- Role: the layer between a robot wheel's steel rim and its softer solid tread. It must keep the tread from creeping or rolling off the rim.
- Datum: wheel axis and the tyre's middle plane.
- Rim: a drum 224 mm across and 90 wide, of two dished halves welded together. They meet 12 mm outboard of the middle plane. Each has a 14 mm corner radius there, so a groove runs round the rim down to the weld at radius 104.
- Tread: 300 mm across, 90 wide. It needs at least 20 mm of its own depth, and 15 mm on each side where it reaches the rim.
- Loads at the ground: 630 N down, 630 N sideways; 74 N m about the axis.
- Wet and dirty outdoor use.
- 800 a year.

The layer has to grip steel on one side and rubber on the other, so it is a hard grade of natural rubber. It is moulded straight onto the bare, blasted and primed rim and vulcanised there. A separate ring, pushed on, could creep.

It reaches a radius of 127 mm and is 56 mm wide. That leaves the tread 23 mm of depth and 17 mm at each side, both above what it needs. On the drum the layer is 15 mm thick.

Inside, the rubber fills the rim's groove down to the weld at radius 104. This rib locks the layer against side force by its shape, beyond what the bond holds. The bond itself is lightly loaded. The load comes in at the ground, so only the sixth of the drum nearest to it is counted: 117 mm by 56 mm, or about 6,500 mm². There the side force gives 0.1 MPa of shear, and the drive's 660 N (74 N m at the drum's 112 mm) gives another 0.1 MPa. The side force also tilts the layer: 630 N acting 38 mm outside the drum pulls at the patch's edge with about 0.4 MPa. A sound bond of natural rubber to primed steel holds several MPa.

The outer edges are rounded at 2 mm, so the tread has no sharp corner to start a crack from.

The model, in FreeCAD:

```python
"""Tyre base. Hard rubber, vulcanised onto the bare, blasted and primed rim."""

import math
import FreeCAD as App
import Part
from FreeCAD import Vector

TYRE_OUT = 245  # middle of the tread, measured from the robot's middle plane, as is DISH_OUT
TYRE_RIB_R = 104  # the rubber reaches down to the weld between the two dishes
TYRE_BASE_R, TYRE_BASE_W = 127, 56  # the hard layer under the tread
DISH_R, DISH_T, DISH_CORNER = 110, 2, 12
DISH_OUT = 259  # floor of the outer dish
WHEEL_SEAM = DISH_OUT - DISH_T - TYRE_OUT  # where the two dishes meet, from the tyre's middle


def base_body():
    """The hard layer under the tread. Origin: the tyre's middle; +z is the outer side."""
    w, bore, bend = TYRE_BASE_W / 2, DISH_R + DISH_T, DISH_CORNER + DISH_T
    seam, centre = WHEEL_SEAM, DISH_R - DISH_CORNER
    tip = bend - math.sqrt(bend ** 2 - (TYRE_RIB_R - centre) ** 2)

    # middle of the arcs round the dish corners
    half = math.acos((TYRE_RIB_R - centre) / bend) / 2
    mid_r, mid_z = centre + bend * math.cos(half), bend * math.sin(half)

    # rounded outer corners
    fillet = 2
    corner = TYRE_BASE_R - fillet
    k = fillet * math.sqrt(0.5)

    def line(a, b):
        return Part.LineSegment(Vector(a[0], 0, a[1]), Vector(b[0], 0, b[1])).toShape()

    def arc(a, b, c):
        return Part.Arc(*[Vector(x, 0, z) for x, z in (a, b, c)]).toShape()

    profile = Part.Wire([
        line((bore, -w), (bore, seam - bend)),
        arc((bore, seam - bend), (mid_r, seam - bend + mid_z), (TYRE_RIB_R, seam - tip)),
        line((TYRE_RIB_R, seam - tip), (TYRE_RIB_R, seam + tip)),
        arc((TYRE_RIB_R, seam + tip), (mid_r, seam + bend - mid_z), (bore, seam + bend)),
        line((bore, seam + bend), (bore, w)),
        line((bore, w), (corner, w)),
        arc((corner, w), (corner + k, w - fillet + k), (TYRE_BASE_R, w - fillet)),
        line((TYRE_BASE_R, w - fillet), (TYRE_BASE_R, fillet - w)),
        arc((TYRE_BASE_R, fillet - w), (corner + k, fillet - w - k), (corner, -w)),
        line((corner, -w), (bore, -w)),
    ])
    return Part.Face(profile).revolve(Vector(0, 0, 0), Vector(0, 0, 1), 360)


result = base_body()
Part.show(result)
```
